A corrugated cable conduit runs along the outside of a robot's upper arm. It has to be held near the arm but must slide lengthwise as the joints turn, by up to 280 mm.

- Arm: a round aluminium tube, 114.3 mm outside with a 4 mm wall. It may be drilled and tapped.
- Conduit: 28.5 mm outside, corrugated, parallel to the tube, with its centre 77.4 mm from the tube's axis.
- The conduit reaches the part at a slight angle from either side and mustn't catch on it.
- Loads: the conduit's drag, and knocks when the robot is handled.
- Outdoors in full sun and rain, -10 to 35 °C.
- Two on each robot, 200 a year.

Sliding decides the shape. A plain hole would have two sharp rims for the corrugations to hook on, so the eye is one smooth arc along its length. It is 30.5 mm wide in the middle, 1 mm clear of the conduit all round, and opens to 34.5 mm at both mouths.

A saddle 4 mm thick lies on the tube and joins the eye through a web 24 mm wide. The whole clamp is 16 mm long. Two M3 screws hold it, 33° to each side of the eye, where a screwdriver gets past the conduit. Their heads sit on small flats cut square to the screws.

The curved eye would need a two-part mould, which 200 a year hardly repay, so I print it. Lying flat, its layers run round the eye and along the saddle, and a pull on the conduit doesn't peel them apart. ASA stands up to sunlight.

The model, in FreeCAD:

```python
"""Upper arm clamp."""

import math
import FreeCAD as App
import Part
from FreeCAD import Vector

CONDUIT_D = 28.5
UPPER_TUBE = 114.3
CLAMP_W = 16
CLAMP_WALL = 4
CLAMP_SPREAD = 33
EYE_D, EYE_FLARE = CONDUIT_D + 2, 2  # the throat of a clamp's eye, and how far it flares on each side at its mouths


def polar(r, degrees, z=0):
    return Vector(r * math.cos(math.radians(degrees)), r * math.sin(math.radians(degrees)), z)


SIDES = (-1, 1)


def clamp_screws(d):
    """The conduit's clamps sit on a tube's +x side."""
    return [(polar(d / 2, a), polar(1, a)) for a in (-CLAMP_SPREAD, CLAMP_SPREAD)]


def clamp_rise(d):
    return d / 2 + CLAMP_WALL + 2 + CONDUIT_D / 2


def make_conduit_clamp(d):
    """A saddle on a link's tube, with an eye in which the conduit slides. The eye is flared both ways, so that no edge catches in the corrugations."""
    rise = clamp_rise(d)
    inner, outer = d / 2, d / 2 + CLAMP_WALL
    eye = EYE_D / 2 + CLAMP_WALL
    end = CLAMP_SPREAD + 10
    z = -CLAMP_W / 2

    # the outline: saddle, neck (24 wide) and eye
    neck = 12
    neck_saddle = math.sqrt(outer**2 - neck**2)
    neck_eye = rise - math.sqrt(eye**2 - neck**2)
    middle = (end + math.degrees(math.asin(neck / outer))) / 2
    in_low, in_high = polar(inner, -end, z), polar(inner, end, z)
    out_low, out_high = polar(outer, -end, z), polar(outer, end, z)
    saddle_low, saddle_high = [Vector(neck_saddle, s * neck, z) for s in SIDES]
    eye_low, eye_high = [Vector(neck_eye, s * neck, z) for s in SIDES]
    outline = Part.Wire([
        Part.LineSegment(in_low, out_low).toShape(),
        Part.Arc(out_low, polar(outer, -middle, z), saddle_low).toShape(),
        Part.LineSegment(saddle_low, eye_low).toShape(),
        Part.Arc(eye_low, Vector(rise + eye, 0, z), eye_high).toShape(),
        Part.LineSegment(eye_high, saddle_high).toShape(),
        Part.Arc(saddle_high, polar(outer, middle, z), out_high).toShape(),
        Part.LineSegment(out_high, in_high).toShape(),
        Part.Arc(in_high, Vector(inner, 0, z), in_low).toShape(),
    ])
    clamp = Part.Face(outline).extrude(Vector(0, 0, CLAMP_W))

    # the flared throat
    low, high = [Vector(rise + EYE_D / 2 + EYE_FLARE, 0, s * CLAMP_W / 2) for s in SIDES]
    throat = Part.Wire([
        Part.Arc(low, Vector(rise + EYE_D / 2, 0, 0), high).toShape(),
        Part.LineSegment(high, Vector(rise, 0, CLAMP_W / 2)).toShape(),
        Part.LineSegment(Vector(rise, 0, CLAMP_W / 2), Vector(rise, 0, -CLAMP_W / 2)).toShape(),
        Part.LineSegment(Vector(rise, 0, -CLAMP_W / 2), low).toShape(),
    ])
    clamp = clamp.cut(Part.Face(throat).revolve(Vector(rise, 0, 0), Vector(0, 0, 1), 360))

    # the screws' holes and the seats of their heads
    for seat, out in clamp_screws(d + 2 * CLAMP_WALL - 1):
        clamp = clamp.cut(Part.makeCylinder(3.6 / 2, CLAMP_WALL + 1, seat + out * 0.5, out * -1))
        clamp = clamp.cut(Part.makeCylinder(3.4, 2, seat, out))
    return clamp


result = make_conduit_clamp(UPPER_TUBE)
Part.show(result)
```
